A floor-cleaning robot carries its 205 g battery in a pocket that opens downward. We need the cover that closes it. Datum: the floor under the robot's centre, y to the rear, z up, in mm.

- The chassis underside is flat at z = 12. The pocket spans x ±38.5, y −104 to −35. Foam above the pack presses it down with up to 5 N.
- Fixing points: (±46, −91) and (±62, −38).
- Two 8.3 mm access wells at (±29, −115) should be hidden.
- A caster fork 33 across swivels at (0, −127). It must stay free, and open toward the front.
- The roller's opening begins at y = −32. Downward-looking sensors begin 141.5 from the centre.
- Nothing may hang below z = 7, or below z = 9 within 36 of the side brush at (−101, −91).
- Wet, dirty floors; removed only for service.
- 100,000 a year.

The cover carries about 7 N, so the neighbours shape it more than strength does. It is a flat ABS moulding 1.8 mm thick. Between the front fixing points, 92 mm apart, pack and foam give 7 × 92/4 = 161 N mm. Over a strip 70 mm wide that is about 4 MPa.

The plate spans x ±80 and ends at y = −32.5, just ahead of the roller's opening. Its front edge follows a 139 mm radius, 2.5 mm short of the sensors. A 44 mm round cut-out leaves over 5 mm around the caster fork, and a 40 mm wide notch opens it to the front.

Four 3.2 mm holes take 2.9 mm thread-forming screws. Their heads end 7.8 mm above the floor. The edges slope by 20°. A flat plate lets the gate sit on the upper face, where nobody sees it. It belongs at (29, −115), where its stub stands free in an access well; against the chassis it would prop the cover off, and under the pack it would press into the battery.

CAD program (FreeCAD, mm):

```python
"""Bottom cover."""

import math

import FreeCAD as App
import Part
from FreeCAD import Vector

THIN = 1.8
SCREW, SMALL_SCREW = 2.9, 2.2  # thread-forming screws for plastics
CLEARANCE = {SCREW: 3.2, SMALL_SCREW: 2.5}
SIDES = (1, -1)  # the robot's left, then its right
UNDER = 12
CASTER_Y = -127
COVER_SCREWS = [(s * x, y) for x, y in ((46, -91), (62, -38)) for s in SIDES]


def rect(x0, x1, y0, y1, r, z):
    """Wire of a rectangle with rounded corners at height z."""
    k = r * (1 - math.sqrt(0.5))

    def line(xa, ya, xb, yb):
        return Part.LineSegment(Vector(xa, ya, z), Vector(xb, yb, z)).toShape()

    def arc(xa, ya, xm, ym, xb, yb):
        return Part.Arc(Vector(xa, ya, z), Vector(xm, ym, z), Vector(xb, yb, z)).toShape()

    return Part.Wire([
        line(x0 + r, y0, x1 - r, y0),
        arc(x1 - r, y0, x1 - k, y0 + k, x1, y0 + r),
        line(x1, y0 + r, x1, y1 - r),
        arc(x1, y1 - r, x1 - k, y1 - k, x1 - r, y1),
        line(x1 - r, y1, x0 + r, y1),
        arc(x0 + r, y1, x0 + k, y1 - k, x0, y1 - r),
        line(x0, y1 - r, x0, y0 + r),
        arc(x0, y0 + r, x0 + k, y0 + k, x0 + r, y0),
    ])


def make_bottom_cover():
    end = UNDER - THIN
    inset = THIN * math.tan(math.radians(20))  # the sides narrow toward the end

    plate = Part.makeLoft([
        rect(-80, 80, -150, -32.5, 4, UNDER),
        rect(-80 + inset, 80 - inset, -150 + inset, -32.5 - inset, 4 - inset, end),
    ], True, True)
    disc = Part.makeCone(139 - inset, 139, THIN, Vector(0, 0, end))

    # opening for the caster, with its seam in the open side
    caster = Part.makeCone(22 + inset, 22, THIN, Vector(0, CASTER_Y, end))
    caster.rotate(Vector(0, CASTER_Y, 0), Vector(0, 0, 1), -90)
    slot = Part.Face(Part.makePolygon([
        Vector(-20 - inset, -160, end),
        Vector(20 + inset, -160, end),
        Vector(20, -160, UNDER),
        Vector(-20, -160, UNDER),
        Vector(-20 - inset, -160, end),
    ])).extrude(Vector(0, 30, 0))

    part = plate.common(disc).cut(caster).cut(slot)
    for x, y in COVER_SCREWS:
        part = part.cut(Part.makeCylinder(CLEARANCE[SCREW] / 2, THIN + 2, Vector(x, y, end - 1)))
    return part


result = make_bottom_cover()
Part.show(result)
```
